Please design the piece that stops a fixed roller axle from turning in a mover's side plate. Bearing drag is the only torque, under 5 N m. Side forces on the axle are taken elsewhere, so this piece must not press on it endways.

The axle is 30 mm across and sticks out of the plate. It has a slot with a flat 11.5 mm from its centre and about 19 mm wide. The slot starts 1 mm below the plate's outer face and ends 4 mm above it.

The plate has two M6 threads on a line through the axle's centre, 22 and 64 mm from it. This line climbs at 11 degrees from the horizontal, square to the slot's flat.

Keep below a handle whose level lower edge is 29 mm above the axle's centre. A hanging grip swings past, so nothing, screw heads included, may stand more than 10 mm off the plate. It is in full view. Quantity: 800 a year.

A flat plate with one straight edge against the axle's flat is enough. I laser-cut it from 3 mm S355, tumble the edges and blacken it.

In the 5 mm slot, 3 mm of plate leaves 1 mm on each side, so no end load reaches it. With M6 cap heads on top it stands 9 mm off the side plate, inside the 10 mm.

The tip is 14 mm wide and stops 0.1 mm short of the flat. With the screws central in their holes, the axle can turn about a degree before the flat meets a corner. The holes' 0.3 mm of play round each screw can open the gap to 0.4 mm and make that about 3.5 degrees, which still stops the axle. At 5 N m the corner, some 6 mm off the centre line, takes about 830 N.

From the tip the outline widens to a diamond about 40 mm high with rounded corners. On its 11 degree line the top stays about 1 mm below the handle. Two 6.6 mm holes fit the threads.

CAD program (FreeCAD, mm):

```python
"""Keeper. Its tip lies in the axle's slot, so that the axle cannot turn."""

import FreeCAD as App
import Part
from FreeCAD import Vector

KEEPER_T = 3
KEEPER_FLAT = 11.5
KEEPER_TIP = 14
KEEPER_SCREWS, KEEPER_H, KEEPER_R = (22, 64), 40, 9  # along the keeper, from the axle
CLEAR = {3: 3.4, 4: 4.5, 5: 5.5, 6: 6.6, 8: 9, 10: 11, 12: 13.5, 16: 17.5}

near, far = KEEPER_SCREWS
tip, middle = KEEPER_FLAT + 0.1, (near + far) / 2

points = [
    Vector(tip, -KEEPER_TIP / 2, 0),
    Vector(middle, -KEEPER_H / 2 - 1, 0),
    Vector(far + KEEPER_R + 8, 0, 0),
    Vector(middle, KEEPER_H / 2 + 1, 0),
    Vector(tip, KEEPER_TIP / 2, 0),
]
outline = Part.makePolygon(points + points[:1])
keeper = Part.Face(outline).extrude(Vector(0, 0, KEEPER_T))

upright = [e for e in keeper.Edges if e.BoundBox.ZLength > KEEPER_T / 2]
keeper = keeper.makeFillet(KEEPER_R - 1, [e for e in upright if e.CenterOfMass.x > tip + 1])
upright = [e for e in keeper.Edges if e.BoundBox.ZLength > KEEPER_T / 2]
keeper = keeper.makeFillet(1, [e for e in upright if e.CenterOfMass.x < tip + 0.01])

for x in KEEPER_SCREWS:
    keeper = keeper.cut(Part.makeCylinder(CLEAR[6] / 2, KEEPER_T + 2, Vector(x, 0, -1)))

result = keeper
Part.show(result)
```
